This bar links an exoskeleton's hip drive to its knee unit. It plugs in by hand and sets the thigh's length. Distances are down from the hip axis.

- **Socket:** 25 wide and 5.3 deep, end at 72, mouth at 124.
- **Latch:** a sprung peg at 83 enters 3.0 mm from the outer face. In the empty socket it rests 0.4 mm deeper, and the bar has 0.1 mm of play toward it. Its cone has a 2.4 mm tip and widens by 20° a side. It must press the bar against the socket's end, and entering must lift it by itself.
- **Latch guard:** two M3 screws from outside at 175 and 183.
- **Knee unit:** a 25 mm wide guide and two M5 clamp screws on the centre line, 110 and 126 above the knee axis. The knee must set from 372 to 448. The guide ends 28.5 above the knee.

Each step bends the bar edgewise with 49 N m, 95 at peak, and twists it with 17 N m, both ways. Sweat reaches it. 100 a year.

Reversed load at every step decides the material. At 24.9 × 5 mm, 17 N m of twist alone gives 94 MPa of shear, equal to 163 MPa. That is at aluminium's long-life limit, and a slot raises it further. I use 17-4PH stainless, bought already aged, milled and passivated; it needs no heat treatment afterwards.

The bar is 271 long. With the thigh at its shortest, it ends 0.5 mm before the guide does. A slot 5.5 wide and 97 long gives the 76 mm of setting with both clamp screws in it.

The peg hole is reamed to 5 mm at 83.2. Its upper edge then meets the cone's flank, 2.3 mm above the peg's axis, and the wedge pushes the bar up without play. A 30° ramp at the top passes under the peg's tip and lifts it. In the empty socket the tip waits up to 3.5 mm below the bar's outer face, so a ramp 3.3 deep could catch on it by 0.2 mm. This one is 3.8 deep, which clears the tip by 0.3 mm, and it still ends 2.1 mm short of the peg hole. Edges, slot, holes and ramp are cut from one zero, because their distances matter together.

The part in CadQuery (millimetres):

```python
"""Thigh bar. Plugs into the hip link, where its ramp lifts the peg with a push of 40 N; the long slot sets the thigh's length.
y = 0 is the hip axis and y points up, so distances down from it are negative; z = 0 is the bar's inner face."""

import math
import cadquery as cq

THIGH = 420
THIGH_TRAVEL = (-48, 28)
CLEARANCE = {2: 2.4, 3: 3.4, 4: 4.5, 5: 5.5, 6: 6.6}
BAR_W, BAR_T, BAR_Z, BAR_TOP, BAR_LENGTH = 25, 5, 19.8, -72, 271
PEG_Y = -83
PEG_TIP = 21.8
PEG = (5, 14)
PEG_TIP_D = 2.4
PEG_TAPER = 20
BAR_RAMP = 3.8  # in the empty socket the peg's tip waits up to 3.5 below the bar's outer face
RAMP_ANGLE = 30
GUARD_SCREWS = [(0, -175), (0, -183)]
CLAMP_SCREWS = [(0, 110), (0, 126)]


def ramp_run(depth):
    return depth / math.tan(math.radians(RAMP_ANGLE))


PEG_SLOPE = math.tan(math.radians(PEG_TAPER))
PEG_HOLE_Y = PEG_Y + PEG_TIP_D / 2 + (BAR_Z + BAR_T - PEG_TIP) * PEG_SLOPE - PEG[0] / 2

half = BAR_W / 2 - 0.05
low, high = CLAMP_SCREWS[0][1] - THIGH - THIGH_TRAVEL[1], CLAMP_SCREWS[1][1] - THIGH - THIGH_TRAVEL[0]

bar = (
    cq.Workplane("XY", origin=(0, BAR_TOP - BAR_LENGTH, 0))
    .box(2 * half, BAR_LENGTH, BAR_T, centered=(True, False, False))
    .edges("|Z")
    .fillet(4)
)
slot = (
    cq.Workplane("XY", origin=(0, (low + high) / 2, 0))
    .slot2D(high - low - 2 * 0.25 + CLEARANCE[5], CLEARANCE[5], 90)
    .extrude(BAR_T)
)
ramp = (
    cq.Workplane("YZ")
    .polyline([(BAR_TOP, BAR_T), (BAR_TOP, BAR_T - BAR_RAMP), (BAR_TOP - ramp_run(BAR_RAMP), BAR_T)])
    .close()
    .extrude(BAR_W, both=True)
)
peg_hole = cq.Workplane("XY").center(0, PEG_HOLE_Y).circle(PEG[0] / 2).extrude(BAR_T)
guard_holes = cq.Workplane("XY").pushPoints(GUARD_SCREWS).circle(3 / 2).extrude(BAR_T)  # tapped M3

result = bar.cut(slot).cut(ramp).cut(peg_hole).cut(guard_holes)
```
